A cover is wanted for the motor end of a linear axis. Datum: base end face X0, X pointing into the body, underside Z0, centre Y0. It may stand 20 mm out.

Inside, the motor's resolver lid, 37 mm across on the axis at Z58, has its face at X-8. The motor sheds about 17 W. A rubber boot with a 21 mm neck and a 2.5 mm groove buttons in on that axis, round the resolver's plug. A 7 mm power lead leaves at Y-16, Z12.5 in a grommet for a 10 mm hole and a 2.5 mm wall; its outer plug cannot pass the hole, yet the cap must come off.

It also holds the covers' ends. The top cover, 64 mm wide, starts at X-11, rests at Z91.5 and has skirts down to Z86; M4 screws at X-4.5, Y±11. The side covers start at X0.5 and bear at Y±37; M4 screws at X6.5, Z48. Outside, the side covers are flat at Y±35 up to Z14.5, bulge to Y±40 at Z56 and end at Z73; the top cover reaches Z95. The base has M3 threads at Y±26, Z5. 1,500 a year, indoors.

Only a moulding combines this shell with bosses, vents and holes at a fair cost, so I use flame-retardant ABS with 2.5 mm walls, which also suit the grooves of boot and grommet.

The shell stands 14 mm out. Below, its wall is set back to 4 mm from the base, and the power lead leaves under the overhang. An 8 mm slot opens the grommet's hole to the lower edge, so the cap lifts off over the lead.

The cover screws need metal threads, since ABS would wear. Four heat-set M4 inserts go into 5.6 mm holes: two in bosses under the top cover's bed, and two in tabs that run 12 mm past the base's end, behind the side covers. The bosses are 11 mm wide and leave over 2 mm round a 6.3 mm knurl.

Four slits of 1.4 mm on each side let warm air out. The shell has 3° of draft, the bosses and tabs 1°. One slide forms the top cover's bed, and two more form the vents and tab holes.

The part in CadQuery (millimetres):

```python
"""Motor cap. X starts at its outer face, so the base's end face lies at X14; Y and Z are the brief's."""

import math
import cadquery as cq

AXIS_Z = 58
MOTOR_CAP_L = 14
CLEAR = {2.5: 2.9, 3: 3.4, 4: 4.5, 5: 5.5, 6: 6.6}  # ISO 273 medium
PLAY = 0.5  # left where sawn, extruded, moulded or stacked sizes meet
WAIST_Y, WAIST_Z = 40, 56
LOWER_R, UPPER_R = 175, 75
STRIP_Y, STRIP_Z = 35, 14.5  # flat strip along the foot
COVER_T = 2
PAD_Y = 37
UPPER_SCREW_Z = 48
CAP_SIDE_SCREW_X = 20.5
CAP_TOP_SCREW_X = 9.5
TOP_X = 3
TOP_Y = 32
TOP_Z = 93.5
SKIRT_Z = 86
SKIRT_T = 5
CREST_Y = 18
CREST_Z = 95
ROOF_Z = TOP_Z - COVER_T
TOP_SCREW_Y = 11
WING_Y = 47
WING_TOP = 98
CAP_PROUD, CAP_BOTTOM, CAP_CORNER_R = 0.5, 1, 3
CAP_WALL, CAP_ROOT_R, DRAFT = 2.5, 0.7, 1
CAP_DRAFT, CAP_EDGE_R = 3, 1.5
CHIN_X, CHIN_Z, CHIN_ANGLE = 10, 19.5, 18  # the motor cap overhangs its foot plate
VENTS_Z, VENT_H = (42, 46, 50, 54), 1.4
TAB_T, TAB_H, TAB_END = 4.4, 18, 26  # takes the side cover's screw
INSERT_HOLE_D = 5.6
BOSS_W, BOSS_Z, BOSS_END, BOSS_SLOT = 11, 85, 15, 1.2  # leave 2 mm round the knurl
FOOT_SCREW_Y = 26
FOOT_SCREW_Z = 5
BOOT_NECK_D = 21
POWER_Y, POWER_Z = -16, 12.5
GROMMET_HOLE_D = 10
LEAD_SLOT_W = 8  # lets the cap come off the power lead
RIGHT = (1, 0, 0)
SIDES = (-1, 1)


def across(x):
    """A workplane across the motor's axis at x, with Y and Z as its own axes."""
    return cq.Workplane("YZ", origin=(x, 0, 0))


def rounded(wire, corners):
    """A sketch of a closed wire with its corners (u, v, radius) rounded."""
    face = cq.Face.makeFromWires(wire)
    for u, v, radius in corners:
        corner = min(face.Vertices(), key=lambda p: math.dist(p.toTuple(), (u, v, 0)))
        face = face.fillet2D(radius, [corner])
    return cq.Sketch().face(face.outerWire())


def outline(corners):
    """A closed outline through corners (u, v) or (u, v, radius)."""
    wire = cq.Wire.makePolygon([cq.Vector(c[0], c[1], 0) for c in corners], close=True)
    return rounded(wire, [c for c in corners if len(c) == 3])


def both_sides(half):
    return half + [(-c[0], *c[1:]) for c in reversed(half)]


def lean(depth, angle=DRAFT):
    return depth * math.tan(math.radians(angle))


def flank(z, out=0.0):
    """The point (y, z) of the barrel-shaped flank at height z, or of a flank that stands further out."""
    radius = UPPER_R if z > WAIST_Z else LOWER_R
    return WAIST_Y - radius + math.sqrt((radius + out) ** 2 - (z - WAIST_Z) ** 2), z


def cap_outline(out):
    """The cap follows the covers and bridges the gap between side and top covers; out is how far it stands beyond them."""
    foot = (STRIP_Y + out, CAP_BOTTOM + CAP_PROUD - out)
    strip = (STRIP_Y + out, STRIP_Z)
    waist, shoulder = flank(WAIST_Z, out), flank(TOP_Z + out, out)
    crest = (CREST_Y, CREST_Z + out)
    edges = [
        cq.Edge.makeLine(cq.Vector(-y, z, 0), cq.Vector(y, z, 0)) for y, z in (foot, crest)
    ]
    for s in SIDES:
        a, b, c, d, e = [cq.Vector(s * y, z, 0) for y, z in (foot, strip, waist, shoulder, crest)]
        edges += [
            cq.Edge.makeLine(a, b),
            cq.Edge.makeTangentArc(c, cq.Vector(0, -1, 0), b),
            cq.Edge.makeTangentArc(c, cq.Vector(0, 1, 0), d),
            cq.Edge.makeLine(d, e),
        ]
    radius = CAP_CORNER_R + CAP_PROUD + out
    return rounded(
        cq.Wire.assembleEdges(edges),
        [(s * y, z, radius) for y, z in (shoulder, foot) for s in SIDES],
    )


def cap_shell(rim_x, face_x, out):
    """The drafted body of a cap, or of its hollow, from the rim to the closed face."""
    rim = cap_outline(out)
    face = cap_outline(out - lean(abs(rim_x - face_x), CAP_DRAFT))
    return (
        across(rim_x)
        .placeSketch(rim, face.moved(cq.Location(cq.Vector(0, 0, face_x - rim_x))))
        .loft(ruled=True)
    )


def chin(wall=0.0):
    """What is left out under the motor cap's overhang."""
    x, z = CHIN_X + wall, CHIN_Z + 0.75 * wall
    profile = outline([(-1, -1), (x, -1), (x, z, 0.4 + wall), (-1, z + lean(x + 1, CHIN_ANGLE))])
    return cq.Workplane("XZ").placeSketch(profile).extrude(WING_Y, both=True)


def motor_cap_skin():
    return cap_shell(MOTOR_CAP_L, 0, CAP_PROUD).edges("<X").fillet(CAP_EDGE_R).cut(chin())


def cap_rebate():
    """The top cover's bed on the motor cap, with the holes for its inserts."""
    inner, back = TOP_Y - SKIRT_T - PLAY, TOP_X - PLAY
    bed = outline(both_sides([
        (inner - 0.3, ROOF_Z, 1.5),
        (inner, SKIRT_Z - PLAY),
        (STRIP_Y, SKIRT_Z - PLAY),
        (STRIP_Y, WING_TOP),
    ]))
    low, high = SKIRT_Z - 1, WING_TOP + 1
    before_wall = (
        cq.Workplane("XZ")
        .polyline([
            (back + lean(SKIRT_Z - low), low),
            (MOTOR_CAP_L + 1, low),
            (MOTOR_CAP_L + 1, high),
            (back + lean(SKIRT_Z - high), high),
        ])
        .close()
        .extrude(WING_Y, both=True)
    )
    screw_holes = (
        cq.Workplane("XY", origin=(0, 0, ROOF_Z))
        .pushPoints([(CAP_TOP_SCREW_X, s * TOP_SCREW_Y) for s in SIDES])
        .circle(INSERT_HOLE_D / 2)
        .extrude(-(ROOF_Z - BOSS_Z + 1))
    )
    slots = (  # cored out between boss and end wall
        cq.Workplane("XY", origin=(0, 0, ROOF_Z))
        .pushPoints([(TOP_X + BOSS_SLOT / 2, s * TOP_SCREW_Y) for s in SIDES])
        .placeSketch(cq.Sketch().rect(BOSS_SLOT, BOSS_W - 2).vertices().fillet(0.4))
        .extrude(BOSS_Z + 2 - ROOF_Z, taper=DRAFT)
    )
    return (
        across(0)
        .placeSketch(bed)
        .extrude(MOTOR_CAP_L)
        .intersect(before_wall)
        .union(screw_holes)
        .union(slots)
    )


def cap_tab(side):
    """A rib behind the vents that runs on under the side cover."""
    less = lean(TAB_END - CAP_WALL)
    return (
        across(CAP_WALL)
        .moveTo(side * (PAD_Y - TAB_T / 2), UPPER_SCREW_Z)
        .rect(TAB_T, TAB_H)
        .workplane(offset=TAB_END - CAP_WALL, origin=(0, 0, 0))
        .moveTo(side * (PAD_Y - (TAB_T - less) / 2), UPPER_SCREW_Z)
        .rect(TAB_T - less, TAB_H - 2 * less)
        .loft(ruled=True)
    )


def cap_boss(side):
    """The end of a boss that runs on under the top cover."""
    section = cq.Sketch().rect(BOSS_W - 0.4, ROOF_Z - BOSS_Z - 0.4).vertices().fillet(1)
    return (
        across(MOTOR_CAP_L)
        .pushPoints([(side * TOP_SCREW_Y, (BOSS_Z + ROOF_Z) / 2)])
        .placeSketch(section)
        .extrude(BOSS_END - MOTOR_CAP_L, taper=DRAFT)
    )


def cap_vents(side):
    """Four slits through wall and rib, and the hole for the tab's insert."""
    depth = WAIST_Y + 1 - (PAD_Y - TAB_T - 0.5)
    plane = cq.Plane(origin=(0, side * (WAIST_Y + 1), 0), xDir=RIGHT, normal=(0, -side, 0))
    screw_hole = (
        cq.Workplane(plane)
        .moveTo(CAP_SIDE_SCREW_X, side * UPPER_SCREW_Z)
        .circle(INSERT_HOLE_D / 2)
        .extrude(depth)
    )
    return (
        cq.Workplane(plane)
        .pushPoints([((TOP_X + MOTOR_CAP_L) / 2, side * z) for z in VENTS_Z])
        .rect(MOTOR_CAP_L - TOP_X + 0.6, VENT_H)
        .extrude(depth, taper=DRAFT)
        .union(screw_hole)
    )


def motor_cap_room():
    """The hollow of the motor cap, less its bosses."""
    roof, ledge, inner = ROOF_Z - CAP_WALL, SKIRT_Z - PLAY - CAP_WALL, TOP_Y - SKIRT_T - PLAY - CAP_WALL
    depth = MOTOR_CAP_L - CAP_WALL
    sections = []
    for more in (0, lean(depth)):
        a, b = TOP_SCREW_Y - BOSS_W / 2 - more, TOP_SCREW_Y + BOSS_W / 2 + more
        half = [
            (a, roof - more, 0.6),
            (a, BOSS_Z - more, 1),
            (b, BOSS_Z - more, 1),
            (b, roof - more, 0.6),
            (inner - more, roof - more, 1),
            (inner - more, ledge - more, 1),
            (WAIST_Y, ledge - more),
            (WAIST_Y, WING_TOP),
        ]
        sections.append(outline(both_sides(half)))
    rim, end = sections
    ceiling = (
        across(MOTOR_CAP_L)
        .placeSketch(rim, end.moved(cq.Location(cq.Vector(0, 0, -depth))))
        .loft(ruled=True)
    )
    ribs = (
        across(CAP_WALL)
        .pushPoints([(s * PAD_Y, UPPER_SCREW_Z) for s in SIDES])
        .rect(2 * TAB_T, TAB_H)
        .extrude(depth, taper=DRAFT)
    )
    foot_bosses = (
        across(CHIN_X)
        .pushPoints([(s * FOOT_SCREW_Y, FOOT_SCREW_Z) for s in SIDES])
        .circle(3.5)
        .extrude(MOTOR_CAP_L - CHIN_X, taper=DRAFT)
    )
    return (
        cap_shell(MOTOR_CAP_L, CAP_WALL, CAP_PROUD - CAP_WALL)
        .edges("<X")
        .fillet(CAP_ROOT_R)
        .cut(chin(CAP_WALL))
        .cut(ceiling)
        .cut(ribs)
        .cut(foot_bosses)
    )


def motor_cap_holes():
    """Place, diameter and depth of the holes for the boot, the grommet and two screws into the base."""
    screws = [((CHIN_X, s * FOOT_SCREW_Y, FOOT_SCREW_Z), CLEAR[3], MOTOR_CAP_L - CHIN_X) for s in SIDES]
    return [((0, 0, AXIS_Z), BOOT_NECK_D, CAP_WALL), ((CHIN_X, POWER_Y, POWER_Z), GROMMET_HOLE_D, CAP_WALL), *screws]


def lead_slot():
    """Opens the grommet's hole to the cap's lower edge."""
    return (
        across(CHIN_X)
        .moveTo(POWER_Y, POWER_Z / 2)
        .rect(LEAD_SLOT_W, POWER_Z)
        .extrude(MOTOR_CAP_L - CHIN_X, taper=-DRAFT)
    )


cap = motor_cap_skin().cut(motor_cap_room()).cut(cap_rebate())
for side in SIDES:
    cap = cap.union(cap_tab(side)).union(cap_boss(side)).cut(cap_vents(side))
for place, d, depth in motor_cap_holes():
    cap = cap.cut(cq.Workplane("YZ", origin=place).circle(d / 2).extrude(depth))
cap = cap.cut(lead_slot())

result = cap
```
